We want a bright, weatherproof hood over the flight electronics in the drone's nose, quick to remove for service.

It closes onto a lower shell. Datum is the front tip of that shell's rim, on the centre line. From there the rim runs back through corners at x = ±98, 25 mm back, and x = ±172, 89 mm back. The shell has screw posts at x = ±85, 27 mm back, and x = ±159, 84 mm back.

Electronics and leads reach 49 mm above the rim. Within x = ±172 the frame and the arm hinges cross the rim's plane from about 160 mm back. They stand 37 mm above it, highest from 200 to 240 mm back. The tank begins 278 mm back.

Two satellite antennas with M6 studs stand on top at x = ±143, 194 mm back, on round seats 34 mm across, 59 mm above the rim.

Sun, rain and spray all day. 2,000 a year; our presses stop at 500 mm.

The hood is one moulding, 346 mm wide and 269 mm long, so it fits our presses and ends 10 mm or so short of the tank. It is built of flat facets that lean inward, which gives draft on every side. A ledge runs round at 43 mm, and a hump over the middle rises to about 90 mm and clears the leads.

From 152 mm back the lower edge is cut up in steps to 39 mm above the rim, to pass over beam and hinges. The cut goes straight across, so it becomes part of the parting line and needs no slide. Under each side wall, 210 mm back, a bolt head reaches 37.3 mm and would touch an edge at 37 mm. At 39 mm the edge passes 1.7 mm above it.

The hood sheds rain from above, but alone it isn't weatherproof. Ahead of the hinges its sides come down to the level of the rim, and the cut begins just short of them: begun at 97 mm back, it would leave each side open for about 60 mm, up to 31 mm high. Underneath, the back stays open, and so does a slot up to 15 mm wide on each side, where the lower shell draws in ahead of the hinges. Spray gets in there, so the electronics and their plugs must themselves be sealed to IP67. That is asked of their designer, and it includes the radio's fan.

Two drafted turrets lift the antenna seats to 59 mm, each with a 6.6 mm hole for the stud. Four tapping screws at the front hold the hood. They sit in recesses open to the outside, 4 mm above the rim, where a driver reaches them from above.

ASA keeps its colour in sunlight and needs no paint. The wall is 2.5 mm, but for the floors under the four screw heads, which are 4 mm.

CAD program (CadQuery, mm):

```python
"""Nose cover. The nose points to -y and z is up. The brief's datum, the front tip of the shell's rim, lies at (0, -416, 527)."""

import math
import cadquery as cq

BOTH = (1, -1)
CLEAR = {3: 3.4, 4: 4.5, 5: 5.5, 6: 6.6}  # ISO 273


def tan(angle):
    return math.tan(math.radians(angle))


DRAFT = 1
WALL = 2.5
NOSE_RIM, NOSE_LEDGE = 527, 570
NOSE_SIDES = [((164, -148, 527), (173, -328, 527), (162, -149, 567)), ((173, -328, 527), (99, -392, 527), (91, -377, 590)),
              ((99, -392, 527), (0, -417, 527), (91, -377, 590)), ((164, -148, 527), (0, -148, 527), (162, -149, 567))]
NOSE_HUMP = [((122, -152, 570), (166, -322, 570), (72, -226, 611)), ((169, -321, 567), (91, -377, 589), (116, -312, 596)),
             ((0, -401, 591), (91, -377, 590), (0, -220, 618)), ((125, -154, 570), (0, -154, 570), (0, -218, 620))]
# (y, z): under the side walls the hinges begin at y = -255, and a bolt's head reaches z = 564.3
NOSE_NOTCH = [(-140, 500), (-140, 545), (-168, 545), (-174, 566), (-215, 566), (-258, 553), (-264, 526), (-265, 500)]
POST_AT = (143, -222)
POST_SEAT = 586
POST_D = 34
POST_DRAFT = 3.5
STUD_D = 6


def slab(x0, x1, y0, y1, z0, z1):
    return cq.Workplane("XY").box(x1 - x0, y1 - y0, z1 - z0, centered=False).translate((x0, y0, z0))


def faceted(facets, middle, z0, z1, inset=0):
    """The body round the middle that the facets and their mirror images bound, each set in by inset."""
    solid = slab(-300, 300, middle[1] - 300, middle[1] + 300, z0, z1)
    for corners in facets:
        for side in BOTH:
            a, b, c = (cq.Vector(side * x, y, z) for x, y, z in corners)
            inward = (b - a).cross(c - a).normalized()
            inward = inward * math.copysign(1, inward.dot(cq.Vector(*middle) - a))
            if side > 0 or abs(inward.x) > 1e-6:
                plane = cq.Plane(origin=a + inward * inset, normal=inward)
                solid = solid.intersect(cq.Workplane(plane).rect(2000, 2000).extrude(1000))
    return solid


def nose_screw_places():
    """On the rim, 6 inside the cheek and front facets, with x pointing out."""
    places = []
    for side in BOTH:
        for a, b, _ in NOSE_SIDES[1:3]:
            a, b = (cq.Vector(side * x, y, z) for x, y, z in (a, b))
            run = (b - a).normalized()
            out = cq.Vector(0, 0, 1).cross(run) * side
            places.append(cq.Plane(origin=a + run * 13 - out * 6, xDir=out, normal=(0, 0, 1)))
    return places


NOSE_SCREWS, NOSE_SCREW_SEAT = nose_screw_places(), 4


def post(side, inset):
    """A round post, widening by the draft from its seat down into the ledge."""
    top, length = POST_D / 2 - inset, POST_SEAT - inset - (NOSE_LEDGE - 5)
    return cq.Workplane(obj=cq.Solid.makeCone(
        top, top + length * tan(POST_DRAFT), length,
        cq.Vector(side * POST_AT[0], POST_AT[1], POST_SEAT - inset), cq.Vector(0, 0, -1)))


def screw_pocket(place, inset):
    """The room above a rim screw, open to the outside and widening upward."""
    x0, z0 = -3.4 - inset, NOSE_SCREW_SEAT - 2 * inset
    profile = cq.Sketch().rect(20 - x0, 2 * (3.4 + inset)).vertices().fillet(3.2 + inset)
    return (
        cq.Workplane(place)
        .workplane(offset=z0)
        .center((x0 + 20) / 2, 0)
        .placeSketch(profile)
        .extrude(70 - z0, taper=-DRAFT)
    )


def nose_form(inset):
    form = (
        faceted(NOSE_HUMP, (0, -280, 560), NOSE_RIM, 700, inset)
        .union(slab(-200, 200, -450, -100, NOSE_RIM, NOSE_LEDGE - inset))
        .intersect(faceted(NOSE_SIDES, (0, -280, 560), NOSE_RIM, 700, inset))
    )
    for side in BOTH:
        form = form.union(post(side, inset))
    for place in NOSE_SCREWS:
        form = form.cut(screw_pocket(place, inset))
    return form


def nose_notch():
    return cq.Workplane("YZ").polyline(NOSE_NOTCH).close().extrude(200, both=True)


cover = nose_form(0).cut(nose_form(WALL)).cut(nose_notch())
for place in NOSE_SCREWS:
    cover = cover.cut(cq.Workplane(place).workplane(offset=-1).circle(3.2 / 2).extrude(NOSE_SCREW_SEAT + 2))
cover = cover.cut(
    cq.Workplane("XY", origin=(0, 0, POST_SEAT - WALL))
    .pushPoints([(s * POST_AT[0], POST_AT[1]) for s in BOTH])
    .circle(CLEAR[STUD_D] / 2)
    .extrude(WALL)
)

result = cover
```
